- Hangs a spray nozzle under a boom, feeds it, and passes liquid on to the next.
- Datum: the boom's axis; distances run downward.
- Hanger: a metal spigot, 10 mm from 20 to 29, then 8 mm to 35.5, with an O-ring (5.5 x 1.5) at 33. Its M3 thread at 26 runs across the boom.
- Hose: 8 x 6 mm, arriving and leaving along the boom, with 5 mm wide clamps.
- Anti-drip valve, bought: M16 x 1, axis along the boom. Its 14.2 mm diaphragm needs a central seat and a ledge round it, level with each other, 13 mm behind the boss's face.
- Tip holder below: G1/8 stud 8 mm long, sealed by an O-ring, 10 x 1.5.
- 3 bar, crop chemicals.
- Make 600 a year.

Crossing passages, two barbs and a valve seat in one piece would take many set-ups to machine. Moulded in acetal they come out together, and 600 a year carries the tool. Four slides form the passages, and each core draws straight out.

The hose run lies 41 mm down, just under the spigot, and its barbs are 7.2 mm over their crests for the 6 mm hose. Liquid falls to a ring round the valve's seat, 72 mm down. When the diaphragm lifts, it crosses the seat, returns through the middle and drops to the tip. A web of 1.4 mm parts the upper passage from the lower, so the only way past is over the seat.

The foot is 100 mm down and has a recess for the holder's O-ring. Both threads are tapped afterwards, and the 8 mm bore is reamed, because the spigot's O-ring seals on it. The M3 screw crosses above that O-ring, on the dry side, and keeps the nozzle in line with the boom.

CAD program (CadQuery, mm):

```python
"""Nozzle body."""

import cadquery as cq

CLEAR = {3: 3.4, 4: 4.5, 5: 5.5}
LEAD_IN = 0.5
G18, G18_PITCH = 9.73, 0.907  # G1/8
BARB_R = 3.2
BARB_CREST = 3.6
CLAMP_W = 5
HANGER_FOOT = -20
SPIGOT_D, SPIGOT_SCREW, SPIGOT_STEP = 10, -26, -29
NOSE_D, SPIGOT_END = 8, -35.5  # stepped down, so that its O-ring clears the cross hole on the way in
STEM_R, SHANK_R, NOZZLE_PAD, RUN_Z, RUN_R, BARB_X = 8, 5.2, 8.3, -41, 5.5, 30
VALVE_Z = -72
VALVE_R = 10.5
VALVE_MOUTH = 25
VALVE_SEAT = 12
VALVE_THREAD = 16
SEAT_RIM_R = 2.5
LEDGE_R = 5.6
NOZZLE_FOOT, FOOT_RING_R, FOOT_RING_DEEP = -100, 6.8, 1.2  # the seat of an O-ring 10 x 1.5, squeezed by a fifth
HOLDER_STUD = 8


def revolved(profile, at=(0, 0, 0), way=(0, 0, 1)):
    """The solid that a (radius, height) profile sweeps about the axis from at along way."""
    solid = cq.Workplane("XZ").polyline(profile).close().revolve(360, (0, 0, 0), (0, 1, 0)).val()
    return cq.Workplane(obj=solid.moved(cq.Plane(origin=at, normal=way).location))


def drilled(at, way, d, depth, point=False):
    """A hole from at along way, to be cut; a blind one ends in the drill's point."""
    return revolved([(0, 0), (d / 2, 0), (d / 2, depth), (0, depth + 0.3 * d * point)], at, way)


def barb(root, tip):
    """The profile of a hose barb, from the root of its shank."""
    return [(BARB_R, root), (BARB_R, root + CLAMP_W + 1), (BARB_CREST, root + CLAMP_W + 1), (2.8, tip), (0, tip)]


BARB_ROOT = 17


def nozzle_skin(barbs):
    """Stem, the cross screw's pad, hose barbs on the sides in barbs, and the boss of the drip valve."""
    skin = revolved([(0, NOZZLE_FOOT), (STEM_R + 0.5, NOZZLE_FOOT), (STEM_R + 0.5, NOZZLE_FOOT + 11), (SHANK_R, NOZZLE_FOOT + 16),
                     (SHANK_R, RUN_Z - 11), (STEM_R - 1.5, RUN_Z - 7), (STEM_R - 1.5, RUN_Z),
                     (STEM_R, SPIGOT_END - 1), (STEM_R, HANGER_FOOT), (0, HANGER_FOOT)])
    skin = skin.union(revolved([(0, 0), (3.8, 0), (3.4, NOZZLE_PAD), (0, NOZZLE_PAD)], (0, 0, SPIGOT_SCREW), (0, -1, 0)))
    for side in barbs:
        skin = skin.union(revolved([(0, 0), (RUN_R, 0), (RUN_R, BARB_ROOT - 2), *barb(BARB_ROOT, BARB_X)], (0, 0, RUN_Z), (side, 0, 0)))
    return skin.union(revolved([(0, 1.5), (LEDGE_R + 1, 2.2), (LEDGE_R + 2.5, 4), (LEDGE_R + 2.5, VALVE_SEAT - 3.5),
                                (VALVE_R, VALVE_SEAT - 1.5), (VALVE_R, VALVE_MOUTH), (0, VALVE_MOUTH)], (0, 0, VALVE_Z), (1, 0, 0)))


def nozzle_cores(barbs):
    """The passages: hose to stem, down to the ring round the seat, over the seat, and down to the tip.
    The ledge outside that ring is level with the seat, and takes the diaphragm's rim."""
    run = [(0, 0), (1.7, 0), (2, BARB_X), (0, BARB_X)]
    port, seat, nose, ring_z = VALVE_THREAD / 2 - 0.5, SPIGOT_D / 2, NOSE_D / 2 - 0.15, NOZZLE_FOOT + FOOT_RING_DEEP
    return [
        revolved([(0, VALVE_Z + 2.9), (2.2, VALVE_Z + 2.9), (2.9, SPIGOT_END - 1.5), (nose - 0.1, SPIGOT_END), (nose, SPIGOT_STEP - 2.3),
                  (seat, SPIGOT_STEP - 0.3), (seat + 0.1, HANGER_FOOT - 1), (seat + LEAD_IN, HANGER_FOOT), (0, HANGER_FOOT)]),
        revolved([(0, NOZZLE_FOOT), (FOOT_RING_R, NOZZLE_FOOT), (FOOT_RING_R, ring_z), (4.35, ring_z), (4.2, NOZZLE_FOOT + 11),
                  (2.5, NOZZLE_FOOT + 14), (2.2, VALVE_Z + 1.5), (0, VALVE_Z + 1.5)]),
        revolved([(0, 0), (1.3, 0), (1.5, VALVE_SEAT), (SEAT_RIM_R, VALVE_SEAT), (SEAT_RIM_R + 0.2, 4.4), (LEDGE_R - 0.2, 4.4),
                  (LEDGE_R, VALVE_SEAT), (port - 0.25, VALVE_SEAT), (port, VALVE_MOUTH), (0, VALVE_MOUTH)], (0, 0, VALVE_Z), (1, 0, 0)),
        revolved([(0, 0), (1.05, 0), (1.2, 5), (0, 5)], (0, 0, VALVE_Z + 4.1), (1, 0, 0)),
        *[revolved(run, (0, 0, RUN_Z), (side, 0, 0)) for side in barbs],
    ]


SPIGOT_SEAT = HANGER_FOOT - SPIGOT_END + 1
NOZZLE_THREADS = [((0, 0, NOZZLE_FOOT + FOOT_RING_DEEP), (0, 0, 1), G18, G18_PITCH, HOLDER_STUD + 0.3), ((VALVE_MOUTH, 0, VALVE_Z), (-1, 0, 0), VALVE_THREAD, 1, 6.5)]
barbs = (1, -1)

body = nozzle_skin(barbs)
for pin in nozzle_cores(barbs):
    body = body.cut(pin)
for at, way, d, pitch, depth in NOZZLE_THREADS:
    body = body.cut(drilled(at, way, d, depth))
    body = body.cut(drilled(at, way, round(d - pitch + 0.01, 1), depth + 2 * pitch, point=True))
body = body.cut(drilled((0, 0, HANGER_FOOT), (0, 0, -1), NOSE_D, SPIGOT_SEAT, point=True))  # reamed for the O-ring
body = body.cut(drilled((0, -NOZZLE_PAD, SPIGOT_SCREW), (0, 1, 0), CLEAR[3], 2 * NOZZLE_PAD))

result = body
```
